- Divides the two air chambers in a 16 mm bore stainless barrel and drives the rod.
- Datum: the rod-side face.
- It carries three rings: a double-acting seal for a housing 2.5 mm wide with a 9 mm root; a slit magnet ring 15 × 9 × 2; and a split guide ring, 15.8 mm outside, 13.8 mm inside, 2.1 mm wide.
- Rod: 4.97 mm shank ending in a 4.6 mm shoulder, then a 2.95 mm stud, riveted over a 9 × 1 mm washer. The washer must not stand out behind.
- A 2.8 × 1 O-ring on the stud, under the washer, seals the joint.
- Stop rings strike both faces between about 9.5 and 12.1 mm diameter, with up to 590 N.
- Metal must not touch the barrel.
- At most 13 mm long, since its length adds to the cylinder.
- 20,000 a year, greased for life.

Three rings, a rod joint and two struck faces have to share a short length. The piston is turned from 6061-T6 and comes out 11 mm long and 15.5 mm in diameter, 0.25 mm clear of the barrel all round.

From the rod side the grooves hold seal, magnet and guide ring. The front land takes the blow outside the seal groove's 9 mm root, so it works as a short cantilever. At 1.4 mm thick it bends at 590 × 0.9 / (π × 9 × 1.4² / 6) = 57 MPa. The other lands are 0.8 to 1 mm.

A 5 mm pilot, 5 mm deep, centres the rod's shank. It is cut in the same chucking as the grooves, so rings and rod run true. A 3 mm hole continues for the stud.

At the back, a 9.2 mm seat sinks the washer flush. Under it, a 4.5 mm pocket 1.4 mm deep squeezes the O-ring.

The model, in build123d:

```python
"""Piston. Origin: middle of the rod-side face. Grooves from there: seal, magnet, wear ring."""

from build123d import *

BORE = 16
LEAD_IN = 0.3  # chamfer on mouths and ends
PISTON_D = BORE - 0.5
FRONT_LAND, SEAL_LAND, WEAR_LAND = 1.4, 1, 0.8  # the front one strikes the bumper
SEAL_GROOVE_W, SEAL_ROOT_D = 2.5, 9  # housing of a Z-type piston seal, 16 x 9 x 2.5
MAGNET_GROOVE_W, MAGNET_ROOT_D = 2.2, 9
WEAR_GROOVE_W, WEAR_ROOT_D = 2.3, 13.8
PILOT_L = 5  # the rod's shank centres the piston
STUD_HOLE_D, STUD_HOLE_BREAK = 3, 0.15
GASKET_SEAT_D, GASKET_SEAT_L = 4.5, 1.4  # 22% squeeze
WASHER_D = 9
WASHER_T = 1
WASHER_SEAT_D = WASHER_D + 0.2
ROD_D = 5
SEAL_GROOVE_Z = FRONT_LAND
MAGNET_GROOVE_Z = SEAL_GROOVE_Z + SEAL_GROOVE_W + SEAL_LAND
WEAR_GROOVE_Z = MAGNET_GROOVE_Z + MAGNET_GROOVE_W + WEAR_LAND
PISTON_L = WEAR_GROOVE_Z + WEAR_GROOVE_W + WEAR_LAND
PISTON_GROOVES = [(SEAL_GROOVE_Z, SEAL_GROOVE_W, SEAL_ROOT_D), (MAGNET_GROOVE_Z, MAGNET_GROOVE_W, MAGNET_ROOT_D),
                  (WEAR_GROOVE_Z, WEAR_GROOVE_W, WEAR_ROOT_D)]
WASHER_Z = PISTON_L - WASHER_T
GASKET_SEAT_Z = WASHER_Z - GASKET_SEAT_L


def half_section(points):
    """A sketch to revolve about z, from (diameter, z) corners."""
    with BuildSketch(Plane.XZ) as section:
        with BuildLine():
            Polyline([(d / 2, z) for d, z in points], close=True)
        make_face()
    return section.sketch


def ring_section(inner_d, outer_d, z, width):
    return half_section([(inner_d, z), (outer_d, z), (outer_d, z + width), (inner_d, z + width)])


with BuildPart() as piston:
    with BuildSketch():
        Circle(PISTON_D / 2)
    extrude(amount=PISTON_L)
    # Pilot for the rod in front, washer seat behind
    with Locations(Plane.YX):
        CounterBoreHole(STUD_HOLE_D / 2, ROD_D / 2, PILOT_L)
    with Locations((0, 0, PISTON_L)):
        Hole(WASHER_SEAT_D / 2, WASHER_T)
    rims = piston.edges().filter_by(GeomType.CIRCLE).group_by(Axis.Z)
    chamfer(rims[0] + rims[-1], LEAD_IN)
    # Room for the stud's root, and the gasket's seat
    revolve(half_section([(0, PILOT_L), (STUD_HOLE_D + 2 * STUD_HOLE_BREAK, PILOT_L), (STUD_HOLE_D, PILOT_L + STUD_HOLE_BREAK),
                          (STUD_HOLE_D, GASKET_SEAT_Z), (GASKET_SEAT_D, GASKET_SEAT_Z), (GASKET_SEAT_D, WASHER_Z - LEAD_IN),
                          (GASKET_SEAT_D + 2 * LEAD_IN, WASHER_Z), (0, WASHER_Z)]), Axis.Z, mode=Mode.SUBTRACT)
    for z, width, root_d in PISTON_GROOVES:
        revolve(ring_section(root_d, BORE, z, width), Axis.Z, mode=Mode.SUBTRACT)

result = piston.part
```
